A hexagonal sheet cover is folded from one blank, so its upright corners are open seams. Five of the six need a tie that keeps neighbouring walls in line when the cover is handled.

Requirements:
- Join two walls of 1.5 mm 5052 aluminium whose inner faces meet at 120 degrees. Each wall ends 0.3 mm short of that corner.
- Sit wholly inside; nothing may show on the outer faces.
- Take handling loads only; the cover carries no payload.
- Go through powder coating together with the cover.
- 1,500 a year, for dry indoor use.

An open seam needs only a local tie, so a small angle is enough. It is cut by laser from the same 1.5 mm 5052 as the walls. The two then spot-weld as equal sheets and take the same coating. An ordinary electrode would dent the wall's outer face, and powder does not hide a dent. A broad flat electrode therefore bears on that side, and any mark left is sanded flush before coating.

Each leg is 14 mm long and 16 mm wide. The bend has an inner radius of 1.5 mm and an outer one of 3 mm, which uses 3 × tan 30° = 1.7 mm of each leg. About 12 mm stays flat against the wall for the weld.

The legs stand at 120 degrees to each other, so both lie flat on the inner faces. The rounded outside of the bend keeps clear of the wall ends at the seam. Both legs are alike, so the cleat cannot be fitted the wrong way round.

The part in CadQuery (millimetres):

```python
"""Corner cleat. The walls' inner faces meet at the origin; one leg lies on z = 0."""

import math
import cadquery as cq

THIN = 1.5
CLEAT_LEG = 14
CLEAT_W = 16


def polar(radius, azimuth):
    return radius * math.cos(math.radians(azimuth)), radius * math.sin(math.radians(azimuth))


def mitre(out, neighbour):
    """How far a line 'out' from the origin runs until it meets the next one, 'neighbour' from the origin and turned by 60 degrees."""
    return (neighbour - out / 2) / math.sin(math.radians(60))


(x, y), (dx, dy) = polar(CLEAT_LEG, 120), polar(THIN, 30)
outer, inner = (0, 0, 0), (mitre(THIN, THIN), 0, THIN)

cleat = (
    cq.Workplane("XZ")
    .polyline([(0, 0), (CLEAT_LEG, 0), (CLEAT_LEG, THIN), (mitre(THIN, THIN), THIN), (x + dx, y + dy), (x, y)])
    .close()
    .extrude(CLEAT_W / 2, both=True)
    .edges(cq.selectors.NearestToPointSelector(outer))
    .fillet(2 * THIN)
    .edges(cq.selectors.NearestToPointSelector(inner))
    .fillet(THIN)
)

result = cleat
```
